This is the front left leg of a welded machine table, two needed a year. It stands on a foot plate whose top is 10 mm above the floor and reaches the table plate's underside at 973 mm. Rails 50 mm square are welded to it with their middles at these heights above the floor: 370 and 948 mm towards the right, and 370, 795 and 948 mm towards the rear. On its front face, M5 screws hold a guard at 359 and 941 mm and a cable junction at 808 mm, all on the leg's centre line; once the table is welded, only the outside can be reached. Allow for 1.5 kN downwards, indoors.

The leg is a 963 mm length of 50 x 50 x 3 square tube in S235, sawn square at both ends. It is as wide as the rails, so their outer faces lie flush.

Strength doesn't decide the wall: 1,500 N over about 530 mm², at a section with a hole, is under 3 MPa. The 3 mm wall is there for welding and stiffness.

It is too thin for a good M5 thread, and no nut can be held inside a closed tube. The front face therefore has three 7 mm holes for M5 blind rivet nuts, 349, 798 and 931 mm from the lower end. They go through the front wall only and are drilled in a jig before welding.

The part in FreeCAD (millimetres):

```python
"""Left leg, upright. The origin is on its axis at half its length, 491.5 mm above the floor."""

import FreeCAD as App
import Part
from FreeCAD import Vector

REAR = Vector(0, 1, 0)
RIVET_HOLE = 7
TUBE, TUBE_WALL, TUBE_R = 50, 3, 4
TABLE_Z = 985
TOP_T = 12
UNDER_Z = TABLE_Z - TOP_T
FOOT_T = 10
LEG_L = UNDER_Z - FOOT_T
GUARD_Z = 345
GUARD_H = 610
GUARD_INSET = 14
GUARD_ROWS = (GUARD_INSET, GUARD_H - GUARD_INSET)
TEE_AT = (-695, 808)


def rounded_bar(side, length, radius):
    bar = Part.makeBox(side, side, length, Vector(-side / 2, -side / 2, -length / 2))
    upright = [e for e in bar.Edges if e.BoundBox.ZLength > length / 2]
    return bar.makeFillet(radius, upright)


def square_tube(side, length):
    outside = rounded_bar(side, length, TUBE_R)
    inside = rounded_bar(side - 2 * TUBE_WALL, length, TUBE_R - TUBE_WALL)
    return outside.cut(inside)


LEG_MID = FOOT_T + LEG_L / 2
GUARD_SCREW_Z = [GUARD_Z + row for row in GUARD_ROWS]

leg = square_tube(TUBE, LEG_L)
for z in (*GUARD_SCREW_Z, TEE_AT[1]):
    start = Vector(0, -TUBE / 2 - TUBE_WALL / 2, z - LEG_MID)
    leg = leg.cut(Part.makeCylinder(RIVET_HOLE / 2, 2 * TUBE_WALL, start, REAR))

result = leg
Part.show(result)
```
